Two parallel cranks raise and lock a drone's landing leg. A servo turns one of them; this part makes the other follow. Datum: the plane midway between the cranks.
- The cranks' inner faces lie at ±21.4 mm, and each crank is 5 mm thick.
- Each offers an eye 14 mm across, 16.5 mm from the crank's pivot. The seat in it is yours to size.
- The part must keep both cranks at the same angle and the same distance apart, without play.
- When a skid is dragged sideways, it bends with about 4.3 N m at each crank's inner face (an estimate).
- With the leg fully raised, the leg's socket comes within 7 mm of this part's axis.
- It works outdoors, in rain.
- Two per aircraft make 600 a year.

Play between the cranks would let one take the leg's load before the other, so both ends are press fits: 8.04 mm stubs for reamed 8.00 mm seats. An 8 mm seat leaves 3 mm of wall in the 14 mm eye.

The stub is the weakest section. There 4,300 N mm / 50.3 mm³ gives 86 MPa, which 7075-T6 carries with a wide margin.

Between the cranks the bar is 10 mm thick. Its shoulders at ±21.4 mm stop each crank as it is pressed on and so set the distance. A radius of 5 mm leaves 2 mm to the raised leg's socket. The stubs are 5 mm long and end flush with the cranks' outer faces, and a small taper at their tips starts the press. All of it is round, so each end is turned in a collet.

The model, in CadQuery:

```python
"""Crank bridge."""

import cadquery as cq

CRANK_T = 5
BRIDGE_D = 10
BRIDGE_END = 8
BRIDGE_PRESS = 0.04
LINK_ROOM = 4
SOCKET_HALF = 17.4
CRANK_Y = SOCKET_HALF + LINK_ROOM

BRIDGE_PROFILE = [
    ((BRIDGE_END + BRIDGE_PRESS) / 2 - 0.3, CRANK_Y + CRANK_T),
    ((BRIDGE_END + BRIDGE_PRESS) / 2, CRANK_Y + CRANK_T - 0.5),
    ((BRIDGE_END + BRIDGE_PRESS) / 2, CRANK_Y),
    (BRIDGE_D / 2, CRANK_Y),
]

bridge = (
    cq.Workplane("XZ")
    .polyline([
        (0, CRANK_Y + CRANK_T),
        *BRIDGE_PROFILE,
        *[(r, -z) for r, z in reversed(BRIDGE_PROFILE)],
        (0, -CRANK_Y - CRANK_T),
    ])
    .close()
    .revolve(360, (0, 0), (0, 1))
)

result = bridge
```
